- Cushions one outer corner of a quadcopter's guard ring when it brushes walls and furniture.
- The ring is part of a 2 mm plate. Datum: ring centre, on the plate's top face; 0 degrees points fore-and-aft, away from the aircraft's middle, and angles run toward the outer side.
- The plate's edge is at 29 mm radius. It swells to a blunt point of 31.3 mm at 35.5 degrees.
- A post screw, M2 with a 3.5 mm head, comes down at 28.75 mm, 35.5 degrees.
- Two 1.5 mm through-holes are free for use, at 25.5 mm, -1 and 64 degrees.
- The whole aircraft brings 0.26 J at 1.5 m/s.
- Crews replace it on location. Two per aircraft, 6,000 yearly.

A knock can come from the front, the side or anywhere between. The bumper wraps 112.5 degrees of ring, from -17.5 to 95, and so runs 5 degrees past the side, at 90. If it stopped at 81.5, a flat wall there would meet its tip with only 0.5 mm to give before the plate strikes, and the corner of a table could strike bare plate. With the end at 95 the wall finds 1.1 mm, against 1.6 mm in front; the plate's edge stays round to 97. The end reaches 31 degrees past its peg, and whether it lifts is to be tested. TPU gives and recovers, and injection moulding forms the skirt and pegs in one shot.

The skirt hangs 2.1 mm and so covers the whole 2 mm edge. It stands 1.6 mm thick outside the ring and thins toward the tips. Round the post it follows the plate's point with at least 1.3 mm of wall. On top a 1 mm web carries the screw hole.

The screw alone would let the ends lift, so a peg toward each end snaps into a plate hole. Its 1.4 mm shank has room to swell in the 1.5 mm hole. A 1.7 mm barb opens 0.15 mm below the plate. The crew needs one key and a thumb. How much of the 0.26 J it absorbs is to be tested.

The model, in CadQuery:

```python
"""Bumper A."""

import math
import cadquery as cq

PLATE_T = 2
M2_CLEAR = 2.2
SINK_D = 3.9
RING_IN, RING_OUT = 26.6, 29
BOSS_R = 2.7
CORNER_POST_R, CORNER_ANGLE, CORNER_BOSS_R, CORNER_SPREAD = 28.75, 35.5, 31.3, 8
BUMPER_FROM, BUMPER_TO, BUMPER_TAPER = -17.5, 95, 11  # past the side, at 90; the plate's edge is round to 97
BUMPER_R, BUMPER_TIP_R, BUMPER_NOSE_R = 30.7, (28.3, 29.8), 32.8
BUMPER_T, BUMPER_SKIRT, BUMPER_EDGE, BUMPER_PLAY, BUMPER_SINK = 1, 2.1, 0.4, 0.1, 0.2
LUG_ANGLES, LUG_AT, LUG_R = (-1, 64), 25.5, 1.8
PEG_D = 1.4
PEG_TIP_D = 1.2
PEG_PLAY = 0.15
BARB_D, BARB_LAND, BARB_L = 1.7, 0.1, 0.75  # the pegs snap in under a thumb


def polar(radius, angle, centre=(0, 0)):
    return (centre[0] + radius * math.cos(math.radians(angle)), centre[1] + radius * math.sin(math.radians(angle)))


def turned(profile):
    """A solid of revolution about z from (radius, z) points."""
    return cq.Workplane("XZ").polyline(profile).close().revolve(360, (0, 0, 0), (0, 1, 0))


def corner_boss(play=0):
    """The pointed swelling of a ring round its post."""
    return [polar(RING_OUT + play - 0.1, CORNER_ANGLE - CORNER_SPREAD), polar(CORNER_BOSS_R + play, CORNER_ANGLE - 1.5),
            polar(CORNER_BOSS_R + play, CORNER_ANGLE + 1.5), polar(RING_OUT + play - 0.1, CORNER_ANGLE + CORNER_SPREAD), polar(RING_IN, CORNER_ANGLE)]


def make_bumper_a():
    """For the front left and rear right rings; built round the motor's axis, z = 0 on the plate."""
    tip_in, tip_out = BUMPER_TIP_R
    start, end = BUMPER_FROM + BUMPER_TAPER, BUMPER_TO - BUMPER_TAPER
    rise, fall = CORNER_ANGLE - CORNER_SPREAD - 1, CORNER_ANGLE + CORNER_SPREAD + 1
    nose = [polar(BUMPER_NOSE_R, CORNER_ANGLE + turn) for turn in (-2, 2)]
    lugs = [polar(LUG_AT, angle) for angle in LUG_ANGLES]
    shank, barb, catch = PEG_D / 2, BARB_D / 2, -PLATE_T - PEG_PLAY
    peg = turned([(0, 0), (shank, 0), (shank, catch), (barb, catch), (barb, catch - BARB_LAND), (PEG_TIP_D / 2, catch - BARB_L), (0, catch - BARB_L)])
    bumper = (
        cq.Workplane("XY", origin=(0, 0, -BUMPER_SKIRT))
        .moveTo(*polar(RING_IN, start))
        .lineTo(*polar(tip_in, BUMPER_FROM))
        .lineTo(*polar(tip_out, BUMPER_FROM))
        .threePointArc(polar(BUMPER_R, (BUMPER_FROM + rise) / 2), polar(BUMPER_R, rise))
        .lineTo(*nose[0])
        .radiusArc(nose[1], -BOSS_R)
        .lineTo(*polar(BUMPER_R, fall))
        .threePointArc(polar(BUMPER_R, (BUMPER_TO + fall) / 2), polar(tip_out, BUMPER_TO))
        .lineTo(*polar(tip_in, BUMPER_TO))
        .lineTo(*polar(RING_IN, end))
        .threePointArc(polar(RING_IN, CORNER_ANGLE), polar(RING_IN, start))
        .close()
        .extrude(BUMPER_SKIRT + BUMPER_T)
        .faces(">Z")
        .edges()
        .filter(lambda e: math.hypot(e.positionAt(0.5).x, e.positionAt(0.5).y) > tip_out)
        .chamfer(BUMPER_EDGE)
    )
    ring = (
        cq.Workplane("XY")
        .circle(RING_OUT + BUMPER_PLAY)
        .extrude(-BUMPER_SKIRT)
        .union(cq.Workplane("XY").polyline(corner_boss(BUMPER_PLAY)).close().extrude(-BUMPER_SKIRT))
    )
    return (
        bumper.cut(ring)
        .union(cq.Workplane("XY").pushPoints(lugs).circle(LUG_R).extrude(BUMPER_T))
        .union(cq.Workplane("XY").pushPoints(lugs).eachpoint(lambda loc: peg.val().moved(loc)))
        .copyWorkplane(cq.Workplane("XY", origin=(0, 0, BUMPER_T)))
        .pushPoints([polar(CORNER_POST_R, CORNER_ANGLE)])
        .cboreHole(M2_CLEAR, SINK_D, BUMPER_SINK, depth=BUMPER_T)
    )


result = make_bumper_a()
```
